A gantry runs on size 25 profile rails along a welded bed 5.5 m long, and the raw tube is not straight enough to seat them. Design the piece that goes between. The rail's axis lies 38 mm in from the tube's outer face; the tube's top is flat to 16 mm from that face. The rail's seat must be 20 mm above the tube. The rail is 23 mm wide with M6 screws at 60 mm pitch, which reach 12 mm below the seat, and it needs a side datum. Its carriages are 48 mm wide and pass 5.5 mm above the seat. Each row is 5,040 mm long and the hole pitch must run on unbroken. Our mill takes about 1 m. In an emergency stop one carriage presses with 25 kN, or lifts with 18 kN shared by two screws. There are two rows on a machine, and 30 machines a year.

Six equal lengths make 840 mm each, which the mill takes. That is also 14 × 60 mm, so with the end holes 30 mm from each end the pitch carries on over every butt.

I mill the pad from S235 bar, which welds to the bed. I leave 5 mm of stock underneath, which is milled to fit the welded frame, and 0.5 mm on the seat and the shoulder's datum face, which are ground in line afterwards. The program draws the finished pad, without this stock. It is 40 mm wide, so its outer edge stays 2 mm inside the tube's flat. A shoulder along one side, 11.5 mm from the rail's axis, is the datum. It rises 4 mm, which leaves 1.5 mm under the carriage.

The M6 threads are 14 mm deep and blind, 2 mm deeper than the screws reach. At 9 kN a screw, the thread's shear is about 9,000 / (π × 5 × 12) = 48 MPa.

CAD program (FreeCAD, mm):

```python
"""Y rail pad at its finished size. The rail's axis lies over y = 0, 38 mm in from the tube's outer face, and +y points inboard."""

import FreeCAD as App
import Part
from FreeCAD import Vector

PITCH = {3: 0.5, 4: 0.7, 5: 0.8, 6: 1, 8: 1.25, 10: 1.5, 12: 1.75, 16: 2, 20: 2.5}  # ISO 261
RAIL_W = 23
RAIL_H = 22
RAIL_PITCH = 60
RAIL_PAD_L, RAIL_PAD_W, RAIL_PAD_T = 840, 40, 20  # pads are butted in lengths that the mill takes
SHOULDER = 4  # height of the rail's datum edge over the seat


def row(count, pitch, middle=0):
    return [middle + (k - (count - 1) / 2) * pitch for k in range(count)]


def drill(shape, places, d, depth):
    return shape.cut([Part.makeCylinder(d / 2, depth, Vector(x, y, -depth)) for x, y in places])


def tap(shape, places, size, depth, blind=False):
    shape = drill(shape, places, size, depth)
    if blind:
        shape = drill(shape, places, round(size - PITCH[size], 1), depth + 1.6 * PITCH[size])
    return shape


def outline(points):
    return Part.Face(Part.makePolygon(points + points[:1]))


def rail_holes(length):
    return [(x, 0) for x in row(int((length - RAIL_H) // RAIL_PITCH) + 1, RAIL_PITCH)]


def shouldered_pad(long, near, datum, far, thick, holes, depth):
    """A bar along x from y = near to far. Its seat is z = 0, and its shoulder rises at y = datum."""
    profile = [(near, -thick), (far, -thick), (far, SHOULDER), (datum, SHOULDER), (datum, 0), (near, 0)]
    pad = outline([Vector(-long / 2, y, z) for y, z in profile]).extrude(Vector(long, 0, 0))
    return tap(pad, holes, 6, depth, blind=True)


long = RAIL_PAD_L
wide = RAIL_PAD_W
thick = RAIL_PAD_T

result = shouldered_pad(long, -wide / 2, RAIL_W / 2, wide / 2, thick, rail_holes(long), 14)
Part.show(result)
```
